The barrel is the insulating middle of an in-line solar fuse holder. An end piece plugs into each side, and the fuse lies between them.

The end pieces' shoulders stop on the barrel, 51 mm apart. Measured inward from its shoulder, each has:
- a spigot 17.4 mm across to 14.9, then 16.7 mm from 15.7 to 24.5;
- an O-ring of 1.2 mm cord on a 15 mm root, centred at 17.2;
- sprung catches above and below, 8.4 mm wide, from 4.75 to 7.25, rising to 9.5 mm from the axis;
- side keys 2 mm wide, 18.5 mm across and 9 mm long.

A fitter may offer an end 20 degrees out of line. A screwdriver must reach the catches, a brushing hand must not. Either end may be pulled with 50 N. Expect 1000 V inside, and sun, rain and 90 °C outside. Stay within 23 mm across. We need 300,000 a year.

Two spigots have to seal, lock and find their own angle in one tube. I injection mould it in flame-retardant polycarbonate, with two cores that meet in the middle and 0.5 degree of draft toward each end.

The bore is 17.6 mm at the mouth. It narrows to 16.9 mm only at 16 mm depth, so the 17.4 mm O-ring passes the windows without being cut. In its seat the ring has 0.94 mm of radial room, a squeeze of about 21%.

Four windows of 3 x 9 mm give the catches 0.25 mm or more all round. The 4.5 mm of wall outside each window takes 25 N. At 20.5 mm outside diameter, the catches lie 0.8 mm below the surface.

The keyways are 2.2 mm wide and flare to 8.5 mm over the last 6 mm, which gathers a key from 20 degrees off. The wall over them is the thinnest, at 0.8 mm.

The part in CadQuery (millimetres):

```python
"""Barrel, lying along x with z up. The origin is its middle; the end pieces' shoulders stop at x = -25.5 and 25.5."""

import math
import cadquery as cq

DRAFT = 0.5
SLOPE = math.tan(math.radians(DRAFT))
EDGE = 0.3  # rounded edges and lead-ins
BARREL_D, BARREL_L = 20.5, 51
BARREL_BORE = 17.6  # at the mouths
SEAL_D, LEAD_AT, LEAD_L = 16.9, 15.2, 0.8  # the bore narrows only after the O-ring has passed the windows
WINDOW_AT, WINDOW_L, WINDOW_W = 4.5, 3, 9  # from each end
KEY_D, KEY_W, KEY_L = 18.5, 2, 9  # out of line, the keys butt on the rim before the fuse meets the spring grip in the opposite end piece
KEYWAY_MOUTH, KEYWAY_FLARE = 8.5, 6  # turns the catches to their windows from 20 degrees off
SPIGOT_PLAY = 0.2
SPIGOT_D = BARREL_BORE - SPIGOT_PLAY
TONGUE_ROOT = 13
TONGUE_T = 1.25
TONGUE_Z = SPIGOT_D / 2 - SLOPE * TONGUE_ROOT - TONGUE_T  # underside of the sprung tongues that carry the catches; the windows are cut from here outward
END = BARREL_L / 2


def half_section(rows):
    """What a round feature is revolved from: rows of (x, diameter)."""
    points = [(rows[0][0], 0), *[(x, d / 2) for x, d in rows], (rows[-1][0], 0)]
    return cq.Workplane("XY").polyline(points).close()


def drafted(d, depth):
    """A diameter after this depth of draft."""
    return d - 2 * SLOPE * depth


def barrel_hollow():
    """One end's two flared keyways, and its bore."""
    seat, depth, half = END - LEAD_AT - LEAD_L, KEY_L + EDGE, (KEY_W + SPIGOT_PLAY) / 2
    flank = [(END - depth, half), (END - KEYWAY_FLARE, half + SLOPE * (depth - KEYWAY_FLARE)), (END, KEYWAY_MOUTH / 2)]
    floor = KEY_D + SPIGOT_PLAY
    keyways = half_section([(END - depth, floor), (END, drafted(floor, -depth))]).revolve(360, (0, 0, 0), (1, 0, 0))
    bore = half_section([(0, drafted(SEAL_D, seat)), (seat, SEAL_D), (END - LEAD_AT, drafted(BARREL_BORE, LEAD_AT)),
                         (END - 2 * EDGE, BARREL_BORE), (END, BARREL_BORE + EDGE)]).revolve(360, (0, 0, 0), (1, 0, 0))
    return (
        cq.Workplane("XZ")
        .polyline([*[(x, -z) for x, z in flank], *reversed(flank)])
        .close()
        .extrude(BARREL_D / 2, both=True)
        .intersect(keyways)
        .union(bore)
    )


window = (
    cq.Workplane("XY", origin=(END - WINDOW_AT - WINDOW_L / 2, 0, TONGUE_Z))
    .placeSketch(cq.Sketch().rect(WINDOW_L, WINDOW_W).vertices().fillet(EDGE))
    .extrude(BARREL_D / 2, taper=-DRAFT)
)

barrel = (
    half_section([(0, BARREL_D), (END, BARREL_D)])
    .revolve(360, (0, 0, 0), (1, 0, 0))
    .faces(">X")
    .edges()
    .fillet(EDGE)
    .cut(barrel_hollow())
    .cut(window)
    .cut(window.mirror("XY"))  # the lower one
    .mirror("YZ", union=True)
)

result = barrel
```
